An electrician fitting the front of a wall-mounted panel needs both hands for the screws. This part, on the front's back near its lower edge, hooks over the box and carries the front meanwhile.

- Front with door: 10 kg, 2 mm steel plate, painted after welding.
- Datum: the upper edge of the box's lower lip, and the front's back. With the front in place the lip stands 0.6 behind the front's back and is 1.5 thick.
- The front comes on by hand, slightly low, and must lift itself to its height as it is pushed home.
- During fitting the whole weight may hang at the part's far end.
- The lip is straight for 469 mm, and nothing lies close behind it.

One a panel, 4,000 a year.

The front has to find its height as it goes in, so the part is an angle whose leg acts as a ramp. The leg reaches 18 mm back and rises 3 mm on the way, about 10 degrees. Its tip goes over the lip first, and pushing the front home lifts it.

Weight is 10 x 9.81 = 98 N. At worst it hangs at the tip, 18 mm out. A leg 50 mm wide and 2 mm thick has a section modulus of 50 x 2² / 6 = 33 mm3, so the stress is 98 x 18 / 33 = 53 MPa, well under the 235 MPa yield of S235.

It is a rectangle cut on a laser and bent once. The other leg, 20 mm high, lies flat on the front's back and gives room for spot welds. Mild steel suits both the welding and the paint.

CAD program (CadQuery, mm):

```python
"""Rest bracket. Rides up on the box's lower lip and carries the trim while it is screwed on. Origin: its heel, on the trim's back."""

import math
import cadquery as cq

TRIM_T = 2
REST_W, REST_LEG, REST_LEAD = 50, 18, 3

REST_LINE = [(TRIM_T / 2 + REST_LEAD, -REST_LEG), (TRIM_T / 2, -TRIM_T / 2), (REST_LEG + TRIM_T, -TRIM_T / 2)]

# Section of sheet TRIM_T whose middle line runs through the corners, bent at an inner radius of TRIM_T.
foot, heel, tip = REST_LINE
lean = math.atan2(foot[0] - heel[0], heel[1] - foot[1])
across = (TRIM_T / 2 * math.cos(lean), TRIM_T / 2 * math.sin(lean))
miter = TRIM_T / 2 * (1 + math.sin(lean)) / math.cos(lean)
outer = (heel[0] - miter, 0)
inner = (heel[0] + miter, -TRIM_T)

bracket = (
    cq.Workplane("YZ")
    .polyline([
        (foot[0] - across[0], foot[1] - across[1]),
        outer,
        (tip[0], 0),
        (tip[0], -TRIM_T),
        inner,
        (foot[0] + across[0], foot[1] + across[1]),
    ])
    .close()
    .extrude(REST_W / 2, both=True)
    .edges("|X").edges(cq.selectors.NearestToPointSelector((0, *outer))).fillet(2 * TRIM_T)
    .edges("|X").edges(cq.selectors.NearestToPointSelector((0, *inner))).fillet(TRIM_T)
)

result = bracket
```
